Design the plate that carries a delivery robot's pillars and electrics. Datum: its middle, x to the right as seen from the robot's front, y rearward.

- Below: M6 posts at (±197,±108), travel stops at (±152,-14), dampers at (±152,44).
- Pillar feet: M8 at (±190,-70) and (±190,-14), 5 mm dowels at (±190,-56) and (±190,-28). Each foot brings 300 N down and up to 75 N m sideways.
- On top, M3: power board, holes 140 x 90 about (0,160), warm underneath; control board, 70 x 90 about (-150,95); computer, 110 x 80 about (0,-120), whose flat sink must shed 10 W here; cameras at (±122,-193), (±97,-205), (±14,-199).
- On top, M4: driver, 70 x 138 about (0,15); resistor, 37 x 35 about (158,86); shells at (±160,±172).

Seven cable bundles pass through. The shell inside is 456 x 504 mm, with 82 mm corners and ends bowed to 1,400. Dry indoor air; 3,000 a year.

The feet's sideways moment sets the thickness. I count on a strip about 175 mm wide, net of a cable hole. In 5 mm steel, 75 N m gives about 100 MPa there; in 3 mm it would give 286 and pass the 235 MPa yield. 5 mm also gives the M3 and M4 screws a thread in the plate itself, and spreads the computer's heat, so I leave the steel whole under its sink.

It is a flat laser-cut blank of 430 x 480 mm that follows the shell's outline, so no press tool is needed for 3,000 a year. The threads are tapped and the dowel holes reamed in a jig, then it is powder coated. Threads, dowel holes and slots are plugged for that, as the coat would clog the threads and take over 0.1 mm off the holes.

Each foot has one round dowel hole, at y = -28, and one slot of 7 x 5.2 mm that points at it. The slot takes up the pitch error and still holds the angle. An opening of 120 x 70 mm lets air reach the power board, and seven 25 mm holes take grommets.

The part in build123d (millimetres):

```python
"""Deck."""

import math
from build123d import *

def tan(degrees):
    return math.tan(math.radians(degrees))


def sin(degrees):
    return math.sin(math.radians(degrees))


def cos(degrees):
    return math.cos(math.radians(degrees))


SIDES = (-1, 1)
WALL = 3  # moulded shells
DRAFT = 1
LIMITER_L = WALL + 0.2
CLEAR = {3: 3.4, 3.5: 4, 4: 4.5, 5: 5.5, 6: 6.6, 8: 9}  # ISO 273 clearance holes
DOWEL_D = 5
DOWEL_SLOT = (7, 5.2)  # one pin of each pair stands in a slot of the sheet that points at the other
BASE_W, BASE_D, BASE_R, BASE_BOW = 230, 255, 85, 1400  # half width, half depth, corner radius, radius of front and back
COWL_SCREWS = [(s * 160, 172) for s in SIDES]
PILLAR_X = 213  # the pillars' inner faces
ARM_X = 152
BUFFER_Y = -14
DAMPER_Y = 44
CHASSIS_T = 5
DECK_Z, DECK_T, DECK_INSET, VENT_INSET = 199, CHASSIS_T, 15, 15
DECK_TOP = DECK_Z + DECK_T
POSTS = [(s * 197, way * 108) for way in SIDES for s in SIDES]
STOP_POSTS = [(s * ARM_X, BUFFER_Y) for s in SIDES]
DAMPERS = [(s * ARM_X, DAMPER_Y) for s in SIDES]
UPRIGHT_X = PILLAR_X + LIMITER_L
FOOT_Y = -42
FOOT_SOLE = [(-26, s * 28) for s in SIDES]  # into its sole: x, y
SOLE_DOWELS = [(-26, s * 14) for s in SIDES]
PCB_EDGE = 5
POWER_BOARD, POWER_AT = (150, 100), (0, 160)
CONTROL_BOARD, CONTROL_AT = (80, 100), (-150, 95)
COMPUTER = (120, 90)
COMPUTER_AT = (0, -120)
DRIVER_AT = (0, 15)
DRIVER_HOLES = (70, 138)
RESISTOR_AT = (158, 86)
RESISTOR_HOLES = (37, 35)
GROMMET_HOLE = 25
GROMMETS = [(-135, 0), (135, 0), (-135, -96), (105, 110), (105, 165), (-105, 170), (-88, 88)]  # motors, front sensors, battery, rear panel, speakers, brake release
CAMERA_HOLES = 28
CAMERA_X, CAMERA_Y, CAMERA_TOE = 119, -220, 25  # the middle of a side camera's back; two fields of 100 degrees span 150
MAST_Y = -222
ANGLE_SCREW = 23


def rounded(corners, inset=0):
    """A face through anticlockwise corners (u, v, radius), moved in by inset: one size, or one for each side."""
    count = len(corners)
    insets = inset if isinstance(inset, list) else [inset] * count
    points = [Vector(c[0], c[1]) for c in corners]
    turns = []
    for k, point in enumerate(points):
        a, b = (point - points[k - 1]).normalized(), (points[(k + 1) % count] - point).normalized()
        bend = a.cross(b).Z
        tip = point + (b * insets[k - 1] - a * insets[k]) / bend
        radius = corners[k][2] and max(corners[k][2] - math.copysign(1, bend) * (insets[k - 1] + insets[k]) / 2, 0.5)
        half = math.acos(a.dot(b)) / 2
        turns.append((tip - a * radius * math.tan(half), tip + (b - a).normalized() * radius * (1 / math.cos(half) - 1), tip + b * radius * math.tan(half)))
    edges = []
    for k, turn in enumerate(turns):
        if corners[k][2]:
            edges.append(Edge.make_three_point_arc(*turn))
        edges.append(Edge.make_line(turn[2], turns[(k + 1) % count][0]))
    return Face(Wire(edges))


def oblong(width, height, radius, u=0, v=0):
    """The corners of a rectangle about (u, v)."""
    return [(u + a * width / 2, v + b * height / 2, radius) for a, b in ((-1, -1), (1, -1), (1, 1), (-1, 1))]


def peg(at, way, diameter, length, draft=DRAFT):
    """A cone that starts at a point with this diameter and widens along way."""
    plane = Plane(origin=at, z_dir=way)
    if not draft:
        return Solid.make_cylinder(diameter / 2, length, plane)
    return Solid.make_cone(diameter / 2, diameter / 2 + length * tan(draft), length, plane)


def plan(z, inset=0, half_w=BASE_W, half_d=BASE_D, corner=BASE_R, front=BASE_BOW):
    """The base seen from above: straight sides, bowed front and back, round corners."""
    cx = half_w - corner
    swing = math.degrees(math.asin(cx / (front - corner)))
    cy, r = half_d - front + (front - corner) * cos(swing), corner - inset
    arc = [(cx + r * cos(a), cy + r * sin(a)) for a in (0, 45, 90 - swing)]
    a, b, c, d = ([Vector(sx * x, sy * y, z) for x, y in arc[::sx * sy]] for sx, sy in ((1, 1), (-1, 1), (-1, -1), (1, -1)))
    bow = Edge.make_three_point_arc
    return Face(Wire([bow(*a), bow(a[2], (0, half_d - inset, z), b[0]), bow(*b), Edge.make_line(b[2], c[0]),
                      bow(*c), bow(c[2], (0, inset - half_d, z), d[0]), bow(*d), Edge.make_line(d[2], a[0])]))


def grid(width, length, centre=(0, 0)):
    """The four corners of a hole pattern."""
    return [(centre[0] + a * width / 2, centre[1] + b * length / 2) for a in SIDES for b in SIDES]


def board_holes(size, centre=(0, 0)):
    return grid(size[0] - 2 * PCB_EDGE, size[1] - 2 * PCB_EDGE, centre)


def cut_dowel_seats(plane, deep, pins):
    """For each pair of dowels, which stand in line along the product's Y: a reamed hole and a slot."""
    cut_holes(plane, deep, (DOWEL_D, pins[1::2]))
    with BuildSketch(plane) as slots:
        with Locations(*pins[::2]):
            SlotOverall(*DOWEL_SLOT, rotation=plane.x_dir.get_angle(Vector(0, 1, 0)))
    extrude(slots.sketch, deep, mode=Mode.SUBTRACT)


def cut_holes(plane, deep, *patterns):
    """Holes from a plane along its normal; each pattern is a diameter and its points."""
    add([peg(plane.from_local_coords(point), plane.z_dir, diameter, deep, 0) for diameter, points in patterns for point in points], mode=Mode.SUBTRACT)


SIDE_CAMERAS = [Location((s * CAMERA_X, CAMERA_Y, DECK_TOP), (0, 0, s * CAMERA_TOE)) for s in SIDES]
MAST = Pos(0, MAST_Y, DECK_TOP)
ANGLE_HOLES = [tuple((at * Pos(s * CAMERA_HOLES / 2, ANGLE_SCREW)).position)[:2] for at in SIDE_CAMERAS + [MAST] for s in SIDES]
DECK_STANDOFFS = board_holes(POWER_BOARD, POWER_AT) + board_holes(CONTROL_BOARD, CONTROL_AT)
COMPUTER_HOLES = board_holes(COMPUTER, COMPUTER_AT)
COWL_HOLES = [(x, way * y) for way in SIDES for x, y in COWL_SCREWS]
SOLE_HOLES = [(s * (UPRIGHT_X + x), FOOT_Y + y) for s in SIDES for x, y in FOOT_SOLE]
SOLE_PINS = [(s * (UPRIGHT_X + x), FOOT_Y + y) for s in SIDES for x, y in SOLE_DOWELS]
DECK_TAPS = [(3, DECK_STANDOFFS + COMPUTER_HOLES + ANGLE_HOLES), (4, COWL_HOLES + grid(*DRIVER_HOLES, DRIVER_AT) + grid(*RESISTOR_HOLES, RESISTOR_AT))]

with BuildPart() as deck:
    extrude(plan(0, DECK_INSET), DECK_T)
    cut_holes(Plane.XY, DECK_T, *DECK_TAPS, (CLEAR[6], POSTS + STOP_POSTS + DAMPERS), (CLEAR[8], SOLE_HOLES), (GROMMET_HOLE, GROMMETS))
    cut_dowel_seats(Plane.XY, DECK_T, SOLE_PINS)
    extrude(rounded(oblong(*POWER_BOARD, 25, *POWER_AT), VENT_INSET), DECK_T, mode=Mode.SUBTRACT)  # air for the power board

result = deck.part
```
